A driverless vehicle shows its state by an upright light bar at each front corner. This is the part that people see lit. The datum is the centre of its window, on the skin's outer face.
- Window: 19 mm wide and 118 mm high, with square corners. The part should fill it but for a gap of 1 mm at most, and end level with the skin at the bottom; higher up the skin leans in by up to 2 mm.
- Behind it is a circuit board, 24 x 114 mm, its front face 14 mm in. Six green LEDs stand along the board's middle line, between two 3.2 mm holes 50 mm above and below the centre.
- The board and its aluminium support are held from behind, through these holes, and must hold this part too. No fastener may show in front.
- It gets knocks from passing trolleys and is wiped clean.
- 600 a year.

No fastener may show, so the lens itself must take the screws. I make it a solid block of tinted acrylic, 14 mm thick, which fills the space between board and skin. Two blind M3 threads, 9 mm deep, take the screws from behind, and 3.5 mm of acrylic remains in front of their core holes.

It measures 18 x 117 mm, so there is a gap of 0.5 mm at the sides and 0.5 mm above and below. Its corners are rounded by only 0.5 mm, which takes off their sharpness and leaves a gap of 0.9 mm in the window's square corners. With 4 mm corners the gap there would be 2.4 mm, which is 1.4 mm too much. A lens 1 mm shorter would miss too, with 1.3 mm.

Laser cutting gives that outline with clean edges and needs no mould. But it leaves stress in them, and a wipe with an alcohol cleaner would then craze them. So the lens is annealed after milling and tapping, for 5 hours at 80 °C, and cooled slowly.

A pocket, 11 x 88 mm and 4 mm deep, is milled in the back for the LEDs. It leaves 3.5 mm walls at the sides, and ends 4.5 mm short of the threads. The 10 mm of tinted acrylic in front of it stands up to knocks.

The model, in build123d:

```python
"""Light lens. Its face lies at z = 0."""

from build123d import *

def grid(xs, ys):
    return [(x, y) for x in xs for y in ys]


def pair(half, middle=0):
    return middle + half, middle - half


PITCH = {3: 0.5, 4: 0.7, 5: 0.8, 6: 1, 8: 1.25, 10: 1.5, 12: 1.75}
LIGHT_W = 18
LIGHT_H = 117
LIGHT_DEPTH, LIGHT_SCREWS, LIGHT_POCKET, LENS_THREAD = 14, pair(50), (11, 88, 4), 9
DOWN = (0, 0, -1)
UNDER = (Align.CENTER, Align.CENTER, Align.MAX)


def facing(point, way, x=None):
    """The frame at point whose z runs along way."""
    return Plane(origin=point, x_dir=x, z_dir=way).location


def drill_blind(places, diameter, depth):
    with Locations(*places):
        Cylinder(diameter / 2, depth, align=UNDER, mode=Mode.SUBTRACT)


def tap_blind(places, thread, depth):
    """Tapped holes, with the core hole three pitches deeper."""
    drill_blind(places, thread, depth)
    drill_blind(places, thread - PITCH[thread], depth + 3 * PITCH[thread])


def from_below(points, z):
    return [facing((x, y, z), DOWN) for x, y in points]


with BuildPart() as lens:
    with BuildSketch():
        RectangleRounded(LIGHT_W, LIGHT_H, 0.5)  # small corners, since the window's are square
    extrude(amount=-LIGHT_DEPTH)
    with BuildSketch(Plane.XY.offset(-LIGHT_DEPTH)):
        SlotOverall(LIGHT_POCKET[1], LIGHT_POCKET[0], rotation=90)
    extrude(amount=LIGHT_POCKET[2], mode=Mode.SUBTRACT)
    tap_blind(from_below(grid((0,), LIGHT_SCREWS), -LIGHT_DEPTH), 3, LENS_THREAD)

result = lens.part
```
